In the bow of a flooded underwater vehicle, a seat plate takes knocks from a bow cover. This part carries the seat and passes the blow into the hull, past a pressure housing that it must not touch.

Datum: hull centre. Front face 392 mm ahead of it.
- Housing: 180 mm diameter, axis 516 outboard at mid-height, drawn out forwards through this part.
- Lower hull skin (cast aluminium, carries the load), in the plane of the front face: 157 below centre at 416 outboard, 129 at 516, 94 at 576.
- Upper skin: the same heights above centre. It lifts off and must stay clear by 5.
- Hull room ends 617 outboard at mid-height.
- A 6 mm fore-and-aft rib, inboard face 416 outboard, butts on the rear face.
- Seat: four 9 mm holes on radius 108 about the housing's axis, 45 and 78 degrees above and below the inboard direction.
- Load: about 19 kN aft.
- Sea water; 12 a year.

The blow has to pass round the housing, so the plate is a C with an opening of radius 93, which leaves 3 mm all round. It is open to outboard because a closed ring would have less than 8 mm of metal between that opening and the end of the hull's room.

It is laser cut from 10 mm 5052 plate. That alloy welds well to the cast skin and stands sea water, and the laser follows the curved lower edge without tooling, leaving 0.15 mm for the weld at the front face. The cut is square and the skin falls away aft, so at the rear face the gap is 2 to 5 mm, widest at the lower arm's end, and the weld must fill it. The upper arm ends 120 above centre, clear of the removable shell, and the lower arm runs on to 576 outboard, where the skin can still carry it.

At mid-height the C narrows to 7 mm. The rib butts on just there and backs it up. Four M8 threads go right through; their centres lie 15 mm from the opening's edge.

CAD program (FreeCAD, mm):

```python
"""Shoulder frame. A C round the housing's front cap, open to outboard.
x runs outboard and y up, both from the hull's centre. z = 0 is the front face of the starboard piece, and the rear face of the port one, which is the same plate turned about."""

import math
import FreeCAD as App
import Part
from FreeCAD import Vector

SIDES = (-1, 1)


def polar(r, angle):
    return r * math.cos(math.radians(angle)), r * math.sin(math.radians(angle))


def tan(angle):
    return math.tan(math.radians(angle))


RIM_AT, RIM_R = 592, 150  # the rim is an arc of RIM_R about a circle of RIM_AT
SLOPE = 20
WALL = 9
FIT_UP = 0.15  # gap at welded seams; frames and ribs are scribed and dressed to the lower casting
CAN_Y = 516  # the housings lie behind the bow covers
SHOULDER_X = 382
SHOULDER_T = 10
SHOULDER_RIB_Y = 416
SHOULDER_GAP = 3
SEAT_SCREW_R = 108
SEAT_SCREWS = [polar(SEAT_SCREW_R, 180 + s * a) for s in SIDES for a in (45, 78)]
CAN_R = 90
SHOULDER_HOLES = [(Vector(CAN_Y + y, z, 0), 8) for y, z in SEAT_SCREWS]


def room_section(offset, gap, start, end):
    """The floor of the room in the hull, cut upright at this distance from its middle."""
    r = RIM_R - WALL - gap
    dx, dz = polar(r, 90 - SLOPE)

    def floor(x):
        out = math.hypot(x, offset) - RIM_AT
        if out < dx:
            return Vector(x, -dz - (dx - out) * tan(SLOPE), 0)
        return Vector(x, -math.sqrt(r ** 2 - out ** 2), 0)

    # the slope meets the rim's arc here
    meet = math.sqrt((RIM_AT + dx) ** 2 - offset ** 2)
    curves = []
    for a, b in ((start, meet), (meet, end)):
        curve = Part.BSplineCurve()
        curve.interpolate([floor(a + (b - a) * k / 12) for k in range(13)])
        curves.append(curve)
    return curves, floor(start), floor(end)


top = SEAT_SCREW_R + 12
corner = 8
bore = CAN_R + SHOULDER_GAP
left, right = SHOULDER_RIB_Y, CAN_Y + 60
mid = corner * math.sqrt(0.5)

curves, low_left, low_right = room_section(SHOULDER_X + SHOULDER_T, FIT_UP, left, right)
bore_low = Vector(right, -math.sqrt(bore ** 2 - (right - CAN_Y) ** 2), 0)
bore_top = Vector(CAN_Y, bore, 0)
right_side = Vector(CAN_Y, top - corner, 0)
top_right = Vector(CAN_Y - corner, top, 0)
top_left = Vector(left + corner, top, 0)
left_side = Vector(left, top - corner, 0)

curves += [
    Part.LineSegment(low_right, bore_low),
    Part.Arc(bore_low, Vector(CAN_Y - bore, 0, 0), bore_top),
    Part.LineSegment(bore_top, right_side),
    Part.Arc(right_side, Vector(CAN_Y - corner + mid, top - corner + mid, 0), top_right),
    Part.LineSegment(top_right, top_left),
    Part.Arc(top_left, Vector(left + corner - mid, top - corner + mid, 0), left_side),
    Part.LineSegment(left_side, low_left),
]
outline = Part.Wire([c.toShape() for c in curves])
frame = Part.Face(outline).extrude(Vector(0, 0, SHOULDER_T))

for at, d in SHOULDER_HOLES:
    frame = frame.cut(Part.makeCylinder(d / 2, SHOULDER_T + 2, at - Vector(0, 0, 1)))

result = frame
Part.show(result)
```
